Swings up under a parked roll cage and draws it against a stop. Datum: the shaft's axis, 55 mm above the floor; x toward the cage, z up; the hook is closed.

- Shaft: 20 mm with two flats 16 mm apart, level when closed. The flats are 12 mm long from a shoulder to the end, where an M8 screw with a 24 mm washer goes in.
- Drive: 20 N m, through 30° from open (down) to closed.
- Cage frame, against its stop: x 70 to 110, z 90 to 135. The hook must pull on the face at x 110.
- When open, it must clear the frame's underside by 20 mm or more, so that the cage can roll out.
- A base plate lies below, its top at z −45.
- Indoors, close to a floor that is mopped.
- Yearly need: 40.

The hook has to pass under the frame and rise behind it. Its arm runs 4 mm below the frame and ends in a nose 24 mm wide, whose upright face stands at x 110 and reaches z 122. Touching the frame about 110 mm above the shaft, it pulls with 20 / 0.11, about 180 N.

Swung down by 30°, the nose's tip drops to z 49. That leaves 41 mm under the frame.

The flats decide the thickness, not the pull. They carry 20 N m at a peak pressure of about 69 MPa over their 12 mm. The S235 plate is 12.7 mm thick, 0.7 mm more than the flats are long, so the washer clamps the hook and not the shaft's end. The hole has 0.2 mm of play, so the hook slides on by hand.

Below the shaft the outline goes down to about z −38, clear of the base plate. It is a flat laser-cut piece with 4 mm corners, zinc plated against damp from the floor.

The model, in OpenSCAD:

```openscad
/*
Lock hook. Swings up under the cage, and its nose takes the frame from behind with 180 N.

Drawn lying flat, closed, with the shaft's axis at the origin: x toward the cage, y up (the brief's z), and z along the shaft, from its shoulder to its end.
*/

$fn = 96;

CAGE = [1180, 1280, 2190];
CAGE_FLOOR = 190;
CAGE_FRAME = [40, 45];
LOCK_AT = [-660, -133];
LOCK_Z = 55;
LOCK_HOOK_T = 12.7;
LOCK_SHAFT = 20;
LOCK_FLATS = 16;
RAIL_OUT = -LOCK_AT[0] - CAGE[0] / 2;  // from the lock's shaft to the frame of the cage

x = RAIL_OUT + CAGE_FRAME[0];
z = CAGE_FLOOR - CAGE_FRAME[1] - LOCK_Z - 4;
nose = [24, 36];
fillet_r = 4;
eps = 0.01;

module shaft_flats(play = 0) {
    intersection() {
        circle(d = LOCK_SHAFT + play);
        square([2 * LOCK_SHAFT, LOCK_FLATS + play], center = true);
    }
}

// Rounds the outer and the inner corners
module rounded(r) {
    offset(r = -r) offset(r = 2 * r) offset(delta = -r) children();
}

module outline() {
    rounded(fillet_r)
        polygon([
            [-40, 4],
            [-8, -40],
            [x + nose[0] + 4, z - 10],
            [x + nose[0], z + nose[1]],
            [x, z + nose[1]],
            [x, z],
            [x - 24, z]
        ]);
}

module hook() {
    difference() {
        linear_extrude(LOCK_HOOK_T) outline();
        translate([0, 0, -eps])
            linear_extrude(LOCK_HOOK_T + 2 * eps) shaft_flats(0.2);
    }
}

hook();
```
